This is the bottom plate of a welded steel bracket that holds a robot arm at a 45 degree lean on a cart's 10 mm deck; the datum is the point under the middle of the arm's base, with "ahead" the way the arm leans. The deck has four 11 mm holes, at 30 mm ahead and 150 mm behind, each 70 mm to either side, reached only from below, and a 16 mm hole 70 mm behind on the centre line, over which a 4.5 mm lead must pass down through a sealed M12 x 1.5 gland. The deck's front edge, on the patient's side, runs at 45 degrees to the way the arm leans and passes 157 mm from the datum; the cart's two brackets lean to opposite sides. On top stand a sloping plate, 240 mm wide, that meets it from 96 to 109 mm ahead, and two upright cheeks, 10 mm thick with outer faces 240 mm apart, from 105 mm behind to 93 mm ahead. A braked stop tips the arm with about 600 N m; 100 are needed a year.

Everything above is welded on, and everything below is screwed from underneath. So the plate is weldable S235, laser-cut, with threads of its own instead of nuts that nobody could hold.

It is 15 mm thick, which gives the four M10 screws 1.5 diameters of thread. The width is 240 mm, flush with the cheeks. It runs from 182 mm behind the datum to 113 mm ahead, so there is a 4 mm land in front of the sloping plate and 27 mm of metal behind the rear screws.

Both front corners are bevelled by 12 mm at 45 degrees. A square one would overhang the deck on the patient's side: it would reach (113 + 120) / √2 = 165 mm toward an edge at 157, so 8 mm of sharp steel would stand out. The bevel takes 12 / √2 = 8.5 mm off the tip and leaves 156 mm, just inside the edge. Each bracket has only one corner there, but the two lean to opposite sides, so with both corners bevelled one plate serves either. The sloping plate's square lower corners would still stand out over the bevels, so its designer is asked to cut them to match: 12 mm across the width and 12 × √2 = 17 mm up the slope.

When the arm tips forward, the plate turns about its front edge, 263 mm from the rear pair: 600 / 0.263 = 2.3 kN, or 1.1 kN a screw. An M10 carries many times that.

The gland's M12 × 1.5 thread is tapped straight into the plate, 70 mm behind the datum. Powder coating follows welding, with the threads masked.

CAD program (OpenSCAD, mm):

```openscad
// Bracket foot.

$fn = 96;

STOP_GLAND = 12;
STOP_GLAND_U = -70;
BRACKET_W = 240;
BRACKET_T = 15;
FOOT_FRONT = 113;
FOOT_BACK = 182;
FOOT_BEVEL = 12;  // keeps the front corners within the deck's edge
FOOT_SCREW = 10;
FOOT_SCREWS = [for (u = [30, -150], v = [-70, 70]) [u, v]];

module foot_outline() {
    polygon([
        [-FOOT_BACK, -BRACKET_W / 2],
        [FOOT_FRONT - FOOT_BEVEL, -BRACKET_W / 2],
        [FOOT_FRONT, -BRACKET_W / 2 + FOOT_BEVEL],
        [FOOT_FRONT, BRACKET_W / 2 - FOOT_BEVEL],
        [FOOT_FRONT - FOOT_BEVEL, BRACKET_W / 2],
        [-FOOT_BACK, BRACKET_W / 2]
    ]);
}

module bracket_foot_holes() {
    for (p = FOOT_SCREWS)
        translate(p) circle(d = FOOT_SCREW);
    translate([STOP_GLAND_U, 0]) circle(d = STOP_GLAND);
}

linear_extrude(height = BRACKET_T)
    difference() {
        foot_outline();
        bracket_foot_holes();
    }
```
